- A ring in a screw's load brake. It carries a friction lining, and a wrap spring round it lets it turn one way only.
- Datum: the lining's seat, z = 0, +z away from the lining.
- Lining: 33 mm across, 1.5 mm thick, on the −z side, followed by a 33 mm collar. An identical ring faces this one across the plane z −4.
- Needle thrust bearing: 35 mm across, 4 mm thick, from z 7.5 to 11.5. Its inner washer and cage are to be kept centred. Its outer washer stands still, has 0.6 mm of end play and is centred from inside by other parts.
- Wrap spring: 39.3 mm inside when free, eight turns over 14.3 mm, pushed on from the +z end.
- A 15 mm stub turns in the middle.
- Thrust 6,100 N, torque up to 10 N m, in grease.
- 40,000 a year, two in each actuator.

Eight turns of spring are 14.3 mm long, but the thrust only needs a 7.5 mm web. So I add a 3.5 mm skirt on each side, which makes the drum 14.5 mm long without lengthening the stack.

The skirts have a second use. Their 35.2 mm recess centres the thrust bearing's inner washer and cage on one side and surrounds the lining and part of the collar on the other. They end 0.5 mm short of the bearing's outer face and 0.5 mm short of the plane between the rings.

The drum is 40 mm, so the spring grips with 0.7 mm of interference. A cone at the +z end, 0.4 mm deep and 1 mm long, narrows it to 39.2 mm, just under the free spring, which can then be twisted on.

Everything is round and open along the axis, so the ring is pressed and sintered in steel. It is hardened against the spring's rubbing, and only drum and cone are ground.

CAD program (build123d, mm):

```python
"""Brake ring. Its skirts lengthen the drum and centre the thrust bearing; a cone leads the wrap spring on."""

from build123d import *

THRUST_D = 35
STUB_D = 15
RING_D, RING_WEB, RING_SKIRT, RING_LEAD = 40, 7.5, 3.5, (0.4, 1)


def circles(d, z=0, places=((0, 0),)):
    with BuildSketch(Plane.XY.offset(z)) as sketch:
        with Locations(*places):
            Circle(d / 2)
    return sketch.sketch


drum = RING_D
lead = RING_LEAD

with BuildPart() as part:
    extrude(circles(drum, -RING_SKIRT), RING_WEB + 2 * RING_SKIRT)
    if lead:
        chamfer(part.edges().sort_by(Axis.Z)[-1], *lead, reference=part.faces().sort_by(Axis.Z)[-1])
    for z in (-RING_SKIRT, RING_WEB):
        extrude(circles(THRUST_D + 0.2, z), RING_SKIRT, mode=Mode.SUBTRACT)
    Hole(STUB_D / 2 + 0.1)

result = part.part
```
